- Clamps a strain wave gear's wave generator on a hollow motor shaft, and carries the seal that keeps gear grease out of the shaft's bore.
- Datum: the wave generator's front face; z points away from the nut, toward the motor.
- Shaft: M22 × 1, ending at z = −5.3. The wave generator's bore is 23 mm.
- Seal: 15 × 23 × 3 mm, running on a 15 mm tube through the middle, which turns only as fast as the joint.
- Screw heads of the gear's output stand at z = −11.3, out to 16.3 mm from the axis.
- Turns at up to 2,970 rpm in grease. A flat on the shaft transmits the torque.
- Must be tightened from the front with a wrench.
- Yearly need: 800.

The nut has two jobs on one axis, so thread and seal seat are cut in one chucking. Otherwise the seal would run out at 2,970 rpm, where its lip already rubs at 2.3 m/s.

It is 8.5 mm long: 5.5 mm of M22 × 1 thread, then a 23 mm seat, 3 mm deep, for the seal. That leaves 2.8 mm to the screw heads in front. The outside is 30 mm, so the nut bears on a ring 3.2 mm wide round the wave generator's bore.

A hexagon of 27 mm across flats is milled on the front 4 mm only. It leaves 2 mm of wall beside the seal's seat, and the full round stays behind it as the bearing face. The material is C45, blackened.

CAD program (build123d, mm):

```python
"""Generator nut M22."""

import math
from collections import namedtuple
from dataclasses import dataclass
from build123d import *

RATIO, EFFICIENCY = 100, 0.72
EDGE, LEAD_IN = 0.3, 0.5
Seam = namedtuple("Seam", "name d band screw spigot")
BASE_SEAM = Seam("Base", 100, 8, 4, 85)
WALL = 3.5
STYLE_STEP = 0.75
CAP_WALL = 2
POCKET_DEPTH = 3.5
POCKET_INSET = 6.25
COLLAR, PILOT = 2, 2
RUNNING_GAP = 1.1
HUB_GAP = 0.4  # left between output flange and hub, so that their screws bear on the roller bearing's inner ring
CASE_GRIP = 4
SPLINE_SCREW_L = 16
SPLINE_GRIP = 5
CASE_WALL = 3
CARRIER_FLOOR = 6
PLATE_T = 6
THROAT_PLAY = 0.25
WAVE_GAP = 0.6
NUT_THREAD_L = 5.5
NUT_HEX_L = 4
BRAKE_FLANGE = 3
ENCODER_T, OUTPUT_RING_T, TUBE_SPARE, ENCODER_GAP, READ_HEAD = 2, 3.5, 0.7, 0.5, (5, 8, 2)
BOARD_T = 1.6
SPACER_L = 3
HEAT_PLATE_T = 2
TAB_W = 12
WALL_PAD = (14, TAB_W, 3)
PAD_SQUEEZE = 0.7
LAND_H = 0.9
CLIP_REACH = 7
CLIP_T = 0.8
Gear = namedtuple("Gear", "size d width circle screws pitch_d depth boss bore boss_circle boss_screw boss_screws rated peak grams")
Motor = namedtuple("Motor", "d stack overhang gap_d bore torque amps grams")
Bearing = namedtuple("Bearing", "bore d width")
Brake = namedtuple("Brake", "d height disc torque grams")
Board = namedtuple("Board", "piece name half d bore screw_r standoff rings mouth pitch bridge bus outlet")
ARM_BOARD = Board("Arm drive board", "Arm", 31.5, 70, 17.5, 27, 10, (34, 29), 26, 3, 9.6, 4, (26, 3))


@dataclass(eq=False)
class Size:
    """One size of joint. The heights along its axis follow from the parts that are stacked in it."""

    name: str
    seam: Seam
    seat: float  # the output face
    port: float  # the side port's face
    top: float
    rim: float  # the cap seam, on the axis
    register: float  # the length of the step under it
    style: tuple  # highest and lowest point of the arched step, and the angle from the port at which its bevel runs out
    posts: tuple  # (angle, length)
    bore: float
    tab_at: float
    ring_circle: float
    ring_screws: int
    screw: float
    ring_screw_l: float
    lip: float
    hub_circle: float
    hub_screw: tuple  # thread, length, count
    hub_pin: tuple  # diameter, radius, angle of the second
    roller: Bearing
    roller_grams: tuple
    ball: Bearing
    seal: Bearing
    tube: tuple  # bore, outside, the shaft's bore round it
    tube_seal: Bearing
    shim: Bearing
    nut: tuple  # thread, across flats, outside
    gear: Gear
    motor: Motor
    carrier_d: float
    plate_d: float
    brake: Brake
    board: Board
    speed: float
    nest: float = 0  # how far the rotor stands out beyond its seat, over the front bearing's boss
    plate_rim: float = 0  # the height of the rim by which the rear plate seats, where the carrier's wall has no room for a ledge

    def __post_init__(s):
        s.r = s.seam.d / 2 + STYLE_STEP
        s.post_r = s.r - POCKET_INSET
        s.post_top = s.top - POCKET_DEPTH - CAP_WALL
        s.web = s.seat - 1
        s.mouth = s.seat + COLLAR + RUNNING_GAP
        s.ring0 = s.seat + COLLAR + 0.5
        s.roller0 = s.ring0 + s.lip
        s.roller1 = s.roller0 + s.roller.width
        s.pilot1 = s.roller0 + PILOT
        s.hub0 = s.pilot1 + HUB_GAP
        s.case0 = s.roller1 - CASE_GRIP
        s.shoulder = s.roller1 + 4
        s.cup0 = s.roller1 + 1.5
        s.spline0 = s.cup0 + s.gear.depth
        s.spline1 = s.spline0 + s.gear.width
        s.spline_head = s.spline1 + SPLINE_GRIP - SPLINE_SCREW_L
        s.floor = s.spline1 + CARRIER_FLOOR
        s.seal0 = s.spline1 + 1.6
        s.seal1 = s.seal0 + s.seal.width
        s.ball0 = s.seal1 + WAVE_GAP
        s.ball1 = s.ball0 + s.ball.width
        s.rotor_seat0 = s.ball1 + 0.8
        s.stack0 = s.rotor_seat0 - s.nest
        s.coil1 = s.stack0 + s.motor.stack + s.motor.overhang
        s.plate0 = s.coil1 + 1
        s.plate1 = s.plate0 + PLATE_T
        s.rear0 = s.plate1 - s.ball.width
        s.heat0 = s.plate1 + BRAKE_FLANGE + s.board.standoff
        s.heat1 = s.heat0 + HEAT_PLATE_T
        s.board0 = s.heat1 + SPACER_L
        s.board1 = s.board0 + BOARD_T
        s.shaft0 = s.spline0 - NUT_THREAD_L + 0.2
        s.cam1 = s.spline1 - 0.3
        s.shaft1 = s.board0 - READ_HEAD[2] - ENCODER_GAP
        s.shim0 = s.shaft1 - ENCODER_T - s.shim.width
        s.encoder0 = s.board1 + READ_HEAD[2] + ENCODER_GAP
        s.tube1 = s.encoder0 + OUTPUT_RING_T + TUBE_SPARE
        s.case_r = s.gear.d / 2 + CASE_WALL
        s.cup_room = s.gear.pitch_d / 2 + 0.7
        s.race_r = s.roller.bore / 2 + 3
        s.carrier_r = s.carrier_d / 2
        s.throat_r = s.carrier_r + THROAT_PLAY
        s.plate_r = s.plate_d / 2
        s.lead_r = (s.motor.d + s.motor.gap_d) / 4 - 0.75
        s.land_r = s.r - WALL - LAND_H
        s.tab_r = s.land_r - WALL_PAD[2] + PAD_SQUEEZE
        s.peak_amps = s.gear.peak / (RATIO * EFFICIENCY) * s.motor.amps / s.motor.torque
        s.clip_angle = -math.degrees(math.atan2(CLIP_REACH, s.carrier_r + CLIP_T + s.board.bus / 2))


LARGE = Size("Large", BASE_SEAM, seat=-56, port=69, top=68, rim=45, register=5.5, style=(-32, -52, 40), posts=((45, 12), (135, 30), (225, 30), (315, 12)),
             bore=94, tab_at=245, ring_circle=86, ring_screws=12, screw=3, ring_screw_l=25, lip=3.5, hub_circle=40, hub_screw=(5, 16, 8), hub_pin=(4, 20, 135),
             roller=Bearing(50, 80, 13), roller_grams=(157, 113), ball=Bearing(25, 37, 7), seal=Bearing(25, 32, 4),
             tube=(13, 15, 16), tube_seal=Bearing(15, 23, 3), shim=Bearing(22, 30, 0.5), nut=(22, 27, 30),
             gear=Gear(20, 70, 7.5, 62, 16, 50.8, 21.3, 32, 16, 24, 5, 8, 64, 100, (110, 36, 88)), motor=Motor(76, 16, 4, 57, 45, 0.9, 7.2, (160, 136, 103)),
             carrier_d=80, plate_d=76.2, brake=Brake(68, 12, 51, 1.2, 230), board=ARM_BOARD, speed=178, nest=3.5, plate_rim=3)


class Round(float):
    """The radius of a rounded corner in a turned outline."""


def section(outline):
    """Half the section of a turned piece."""
    with BuildSketch(Plane.XZ) as half:
        Polygon(*[c[:2] for c in outline], align=None)
        for r, z, size in (c for c in outline if len(c) > 2):
            corner = half.vertices().sort_by_distance((r, z, 0))[0]
            fillet(corner, float(size)) if isinstance(size, Round) else chamfer(corner, size)
    return half.sketch


def generator_nut_outline(s, bore=None):
    """It bears on z = 0. It clamps the wave generator, and holds the seal that keeps the gear's grease out of the hollow shaft."""
    inner, seal, outer, front = (bore or s.nut[0]) / 2, s.tube_seal.d / 2, s.nut[2] / 2, -NUT_THREAD_L - s.tube_seal.width
    return [(seal, front, EDGE), (outer, front, LEAD_IN), (outer, 0, EDGE), (inner, 0), (inner, -NUT_THREAD_L), (seal, -NUT_THREAD_L)]


s = LARGE

with BuildPart() as part:
    revolve(section(generator_nut_outline(s)), Axis.Z)
    with BuildSketch(Plane.XY.offset(-NUT_THREAD_L - s.tube_seal.width)):
        Circle(s.nut[2])
        RegularPolygon(s.nut[1] / 2, 6, major_radius=False, mode=Mode.SUBTRACT)
    extrude(amount=NUT_HEX_L, mode=Mode.SUBTRACT)

result = part.part
```
